Design the upright that joins a hanging camera head to the counterweight housing above it, through a gimbal hub between them. Measured from the gimbal centre, the hub grips it over 12 mm either way and pins it at 0 with two opposed 4 mm points; a lower clamp grips from 45 to 74 mm below with an M5 cross bolt at 52, and an upper socket from 238 to 318 mm above with one at 274, both bolts square to the pins and all bores 25.45 mm. The 23 kg head has its centre up to 359 mm below the gimbal, leans up to 35° and is accelerated at 4.5 m/s², while a 3.6 mm loom and a 1.8 mm coax run up inside past the bolts.

Three clamps of one bore and two cables inside call for a plain round tube. Drawn 6061-T6, 25.4 mm across with a 3.175 mm wall, is nominally 0.05 mm under the 25.45 mm bores, so the main work is sawing to 392 mm, cross-drilling in a jig and deburring. Such tube is sold to about ±0.1 mm on the diameter, though, and a length that comes at 25.5 mm won't enter. Measure each one, and where it is over 25.4 mm polish it down to that over the lower 86 mm, where the hub slides on, and the upper 80 mm.

The worst bending is at the gimbal. Leaning 35° with the acceleration adding, the head pulls sideways at 9.3 m/s²: 23 × 9.3 × 0.359 = 77 N m. The 4.2 mm pin holes reduce the section to about 840 mm³, which gives 92 MPa against a yield near 240 MPa.

Both bolt holes are 5.1 mm. The 19 mm bore leaves 7 mm on each side of a bolt, so the loom passes on one side and the coax on the other.

The part in OpenSCAD (millimetres):

```openscad
// Column.

$fn = 96;

COLUMN_D = 25.4;
COLUMN_WALL = 3.175;
COLUMN_BOTTOM = -74;
COLUMN_TOP = 318;
ADAPTER_BOLT = -52;
SOCKET_BOLT = 274;

eps = 0.1;

module ring(bore, outside, start, end) {
    translate([0, 0, start])
        linear_extrude(end - start)
            difference() {
                circle(d = outside);
                circle(d = bore);
            }
}

// A plain hole across the whole column, along z until it is turned.
module plain(d) {
    cylinder(d = d, h = COLUMN_D + 2 * eps, center = true);
}

module column_holes() {
    rotate([0, 90, 0])
        plain(4.2);
    for (z = [ADAPTER_BOLT, SOCKET_BOLT])
        translate([0, 0, z])
            rotate([90, 0, 0])
                plain(5.1);
}

module column() {
    difference() {
        ring(COLUMN_D - 2 * COLUMN_WALL, COLUMN_D, COLUMN_BOTTOM, COLUMN_TOP);
        column_holes();
    }
}

column();
```
